Twelve of these per motor, 60,000 a year, turn current into torque, each round one tooth of a 65 mm long core; a coil carries 7.5 A continuously at up to about 110 °C. With the tooth on the x axis, its insulation is 9.64 mm wide, the slots are free from 32.8 to 47.4 mm out, neighbouring teeth stand 30° apart, a slot opens 3 mm to the bore, and the insulated ends arch 6.1 mm over the core between walls 11 mm high. Each turn adds 1.57 V to the motor's voltage at full speed, of which 38 V may be used, and the two ends must leave at the rear, at (46.7, −5.5) and (40.2, 8.1) mm, and reach 21.6 and 19 mm behind the core.

38 V at 1.57 V a turn allows 24 turns. I use enamelled copper wire of Ø1.2, Ø1.28 over the enamel: 7.5 A on 1.13 mm² is 6.6 A/mm², which a varnished coil against a cooled core can bear.

The turns lie 1.3 mm apart in three layers. The first fills the tooth's side from the yoke inwards, the second comes back, and the third stops after a few turns, where the slot is still wide. That leaves a lane of 3 mm down the middle of each slot, so a winding needle can pass between finished coils and lay the wire straight on the tooth.

At both ends the wire runs 1.3 mm past the core before it arches over, which clears the 6.1 mm insulation, and the highest turn stays about 1 mm under the walls. Start and finish run straight out at the rear, so they need no further bending.

The part in build123d (millimetres):

```python
"""Stator coil. Round the tooth on +x of a stack that stands on z = 0; both leads leave at the rear."""

from build123d import *

SHEET = 0.5
SHEETS = 130
STACK = SHEET * SHEETS
WALL_H = 11
WIRE, ENAMEL, WIRE_PITCH, FIRST_ROW, FIRST_LAYER, CROWN = 1.2, 0.04, 1.3, 46.7, 5.5, 1.3
INNERMOST_ROW, LAST_ROW = 10, 5  # a lane of 3 stays free down the middle of each slot, for a needle of 2.4
CARRIER_T = 1.5
RING_T = 0.8
SPACER_T = 0.5
HOOK_H = 6.5
RING_LEVELS = [CARRIER_T + k * (RING_T + SPACER_T) for k in range(3)]


def coil_runs():
    """Where the wire lies in the two slots beside a tooth, as (x, y), run by run: 24 turns in three layers."""
    turns = [*[(row, 0, 0) for row in range(INNERMOST_ROW)], (INNERMOST_ROW, 0, 1), *[(row, 1, 1) for row in range(INNERMOST_ROW - 1, 1, -1)],
             (1, 1, 2), *[(row, 2, 2) for row in range(2, LAST_ROW + 1)]]
    return [(FIRST_ROW - row * WIRE_PITCH, side * (FIRST_LAYER + layer * WIRE_PITCH))
            for row, out, back in turns for side, layer in ((-1, out), (1, back))]


COIL_START = coil_runs()[0]
START_L, FINISH_L = (WALL_H + level + HOOK_H for level in (RING_LEVELS[2], RING_LEVELS[0]))  # each lead reaches the top of its highest hook

runs, ends = coil_runs(), (STACK + CROWN, -CROWN)
with BuildPart() as coil:
    with BuildLine():
        for k, run in enumerate(runs):
            start = -START_L if k == 0 else ends[(k + 1) % 2]
            stop = -FINISH_L if k == len(runs) - 1 else ends[k % 2]
            Line((*run, start), (*run, stop))
            if k < len(runs) - 1:
                TangentArc((*run, stop), (*runs[k + 1], stop), tangent=(0, 0, stop - start))
    with BuildSketch(Plane.XY.offset(-START_L)):
        with Locations(COIL_START):
            Circle(WIRE / 2 + ENAMEL)
    sweep()

result = coil.part
```
